Please design the filling of a small drone's centre wing panel: it gives the covers their shape and keeps them apart. Datum: x forward from the trailing edge, y from the middle, z up from the flat underside.

- End ribs stand at y = ±235. Their section has a 250 mm chord, a flat underside and 25 mm of height at 30% of the chord. Three round bosses on each reach into the core: one 6.2 mm in diameter and 9 long at x = 97, z = 8, and two for magnets, 10 mm in diameter and up to 1 long, at x = 145 and 210, z = 11.
- A carbon spar, 8 mm in diameter, runs the full span at x = 185, z = 10. It carries the bending.
- A fastening keel, 16 wide and 16 high, lies along the middle from x = 111 to 221. It has a crossbar 21.3 x 50, 10 high, centred at x = 118.75. Keel and spar come in from below as one unit.
- Covers: 0.25 mm aramid above, 0.1 mm laminate below.

The whole wing lifts about 116 N in the hardest pull-out, at 5.4 g. Every gram counts. 400 a year.

Foam routed from a slab gives the curved top without a mould, and the covers bond to it directly. A solid core would be too heavy, so eight flutes run the full span, open below. They remove about two thirds of the section.

Each flute is 18 to 21.5 mm wide and follows the upper surface, leaving a roof of about 2 mm. Walls of 2.5 mm between them tie the top cover to the bottom one. The upper corners are rounded to 5.1 mm, so each roof works as a small vault under a thumb and a round cutter can make it.

The spar drops into a groove 8.1 mm wide and 14 deep, with about 3 mm of foam on each side. The keel has a bed 16.2 mm wide. I place the fourth flute, 21.5 mm wide, where the crossbar comes, so the bar needs no pocket of its own. Everything is cut from below or above, and the lower skin closes the flutes afterwards.

The ribs' bosses at x = 97 and 145 lie in flutes, but the one at x = 210 would run about 1 mm into the end of the wall between the last two flutes. I therefore cut that wall back by 1.5 mm at both ends, from below up to z = 17. That leaves 0.5 mm beyond the boss and 1 mm above it.

CAD program (build123d, mm):

```python
"""Centre core."""

from build123d import *

BOND = 0.1  # glue line
AEROFOIL = [(0, 0.24), (0.0125, 0.43), (0.05, 0.66), (0.1, 0.81), (0.2, 0.96), (0.3, 1), (0.45, 0.94), (0.6, 0.79), (0.8, 0.46), (1, 0.06)]  # parts of chord and thickness
NOSE_RUN = 0.06  # part of the chord before the flat underside begins
CHORD = 250
WING_THICK = 0.1
CENTRE_HALF = 240
RIB = 5
CENTRE_CORE = (RIB - CENTRE_HALF, CENTRE_HALF - RIB, CHORD)
ROOT_FLUTES = [(36, 57.5, 7, 11), (60, 81.5, 11.5, 15.5), (84, 105.5, 15.5, 18.5), (108, 129.5, 19, 21), (132, 153.5, 21.5, 22.5), (156, 177.5, 23, 23),
               (192, 210, 23, 21), (212.5, 230.5, 20.5, 17)]  # from, to and depth at each: vaults of a finger's width, which lighten the shop's dense foam
FLUTE_R, FLUTE_RUN_OUT = 5.1, 10
SPAR_X = 185
SPAR_Z = 10
SPAR_D = 8
KEEL_W = 16
KEEL_H = 16
WING_SCREW_X = (sum(ROOT_FLUTES[3][:2]) / 2, 213)
BOSS_CUT = (5, 1.5, 17)  # width, length and height of the room for a rib's front magnet boss


def spanwise(y):
    """The plane across the span at y, with x forward and its own y up."""
    return Plane.XZ.offset(-y)


def upper_side(chord, thick, nose, grow=0):
    """The top of a section from its leading edge at x = nose, or a line so much outside it."""
    ends = dict(tangents=((0, 1), (-1, -2.1 * thick)), tangent_scalars=(1, 1))
    with BuildLine():
        side = Spline([(nose - f * chord, h * thick * chord) for f, h in AEROFOIL], **ends)
        if grow:
            side = Spline([side @ u + (side % u).rotate(Axis.Z, -90) * grow for u in ((k / 16) ** 2 for k in range(17))], **ends)
    return side


def under_nose(chord, tip):
    """The points that shape the leading edge's underside, from the flat to the tip."""
    return (tip.X - NOSE_RUN * chord, 0), (tip.X - 0.2 * NOSE_RUN * chord, 0), (tip.X, 0.3 * tip.Y), tip


def aerofoil(chord, thick, nose, y):
    """A flat-bottomed section at y."""
    top = upper_side(chord, thick, nose)
    chin = under_nose(chord, top @ 0)
    with BuildSketch(spanwise(y)) as section:
        with BuildLine():
            add(top)
            Polyline(top @ 1, (nose - chord, 0), chin[0])
            Bezier(*chin)
        make_face()
    return section.sketch


def flute(sizes, y, radius=FLUTE_R):
    rear, front, rear_depth, front_depth = sizes
    with BuildSketch(spanwise(y)) as section:
        Polygon((rear, -FLUTE_RUN_OUT), (front, -FLUTE_RUN_OUT), (front, front_depth), (rear, rear_depth), align=None)
        if radius:
            fillet(section.vertices().sort_by(Axis.Y)[-2:], radius)
    return section.sketch


def wing_core(start, end, end_chord, end_flutes):
    """A foam core with its flutes and its spar groove."""
    with BuildPart() as core:
        loft([aerofoil(CHORD, WING_THICK, CHORD, start), aerofoil(end_chord, WING_THICK, CHORD, end)], ruled=True)
        for inner, outer in zip(ROOT_FLUTES, end_flutes):
            loft([flute(inner, start), flute(outer, end)], ruled=True, mode=Mode.SUBTRACT)
        with BuildSketch(spanwise(start)):
            with Locations((SPAR_X, 0)):
                SlotCenterToCenter(2 * SPAR_Z, SPAR_D + BOND, rotation=90)
        extrude(amount=start - end, mode=Mode.SUBTRACT)
    return core.part


with BuildPart() as core:
    add(wing_core(*CENTRE_CORE, ROOT_FLUTES))
    with BuildSketch():  # the keel's bed
        with Locations((sum(WING_SCREW_X) / 2, 0)):
            SlotCenterToCenter(WING_SCREW_X[1] - WING_SCREW_X[0], KEEL_W + 2 * BOND)
    extrude(amount=KEEL_H, mode=Mode.SUBTRACT)
    with Locations([((ROOT_FLUTES[-2][1] + ROOT_FLUTES[-1][0]) / 2, y, 0) for y in CENTRE_CORE[:2]]):  # the last wall stops short of the ribs' bosses
        Box(BOSS_CUT[0], 2 * BOSS_CUT[1], 2 * BOSS_CUT[2], mode=Mode.SUBTRACT)

result = core.part
```
